This part joins a bought tyre to its axle in the small wheels of a pallet shuttle, at 1,600 a year. Measured inward from the tyre's outer face, the tyre is 40 mm wide, and its steel band has a 66 H8 bore and, over the innermost 3 mm, a rebate of 72.5 mm; the axle's 25.02 mm seat enters from the inner face, where a 31 mm collar on the axle stops the core at 40 mm, and ends at 15 mm, with a round-ended key 8 mm wide and 20 mm long that stands 3 mm proud, and outside it follow a retaining washer, 35 mm in diameter over its first 5 mm and 30 mm from there to its full height of 8 mm, and a cover cap with a 36.06 mm spigot 4 mm long, hollowed to 32 mm so that the washer reaches into it, and a 4 mm high head that must stay inside the outer face. The wheel carries up to 5.6 kN and 45 N m in a damp cold store.

All surfaces but the keyway are round about one axis, so this is a turned part, from a sawn billet of C45, then broached and painted.

The rim is 66.1 mm. Even a band at the top of its tolerance, 66.046 mm, is gripped by 0.05 mm on the nominal rim. A flange of 72 mm, 3 mm thick, sits in the band's rebate and stops the tyre when it is pressed on.

The bore is 25 mm, so the axle's seat is a press fit of 0.02 mm. It is 25.5 mm long and ends 0.5 mm beyond the axle, so the washer clamps the core and not the axle. The key bears 45 N m / 12.5 mm = 3.6 kN on 12 x 3 mm, or 100 MPa.

A recess of 36 mm, 9.5 mm deep, holds the washer and the cap's spigot. The core's face lies 5 mm inside the tyre's, so the cap stays 1 mm below it.

CAD program (CadQuery, mm):

```python
"""Lane wheel core."""

import math
import cadquery as cq

LANE_WHEEL = dict(d=110, width=40, mouth=74, floor=66, recess=5, cap_d=40, cap_h=4, bore=25)
TYRE_PRESS = 0.1
RIM_FLANGE = 3
CAP_SEAT_D = 36
CAP_SEAT_DEPTH = 9.5
CHAMFER = 0.5
KEY_W = 8
KEY_HUB = 3.3


def stepped(start, *steps, bore=False, chamfer=CHAMFER):
    """The (diameter, z) outline of a shaft or bore that runs up from start in steps of (diameter, end), with every outside corner chamfered except at small steps."""
    sign, points = (1 if bore else -1), []
    for k, (d, end) in enumerate(steps):
        for z, way, other in ((start, 1, k - 1), (end, -1, k + 1)):
            drop = (steps[other][0] - d) * sign if 0 <= other < len(steps) else math.inf
            corner = [(d + sign * 2 * chamfer, z), (d, z + way * chamfer)] if drop > 4 * chamfer else [(d, z)]
            points += corner[::way]
        start = end
    return points


def section(outside, inside):
    """Half the section of a turned piece, between its outside and its bore."""
    return cq.Workplane("XZ").polyline([(d / 2, z) for d, z in outside + inside[::-1]]).close()


def keyway(d, width):
    """The keyway through a hub, on its +x side."""
    return cq.Workplane("XY", origin=(0, 0, -width)).box(
        d / 2 + KEY_HUB, KEY_W, width, centered=(False, True, False)
    )


def hub_end(w):
    return -w["recess"] - CAP_SEAT_DEPTH


def core_outlines(w):
    rim = stepped(-w["width"], (w["floor"] + 2 * RIM_FLANGE, RIM_FLANGE - w["width"]), (w["floor"] + TYRE_PRESS, -w["recess"]))
    return rim, stepped(-w["width"], (w["bore"], hub_end(w)), (CAP_SEAT_D, -w["recess"]), bore=True)


core = (
    section(*core_outlines(LANE_WHEEL))
    .revolve(360, (0, 0, 0), (0, 1, 0))
    .cut(keyway(LANE_WHEEL["bore"], LANE_WHEEL["width"]))
)

result = core
```
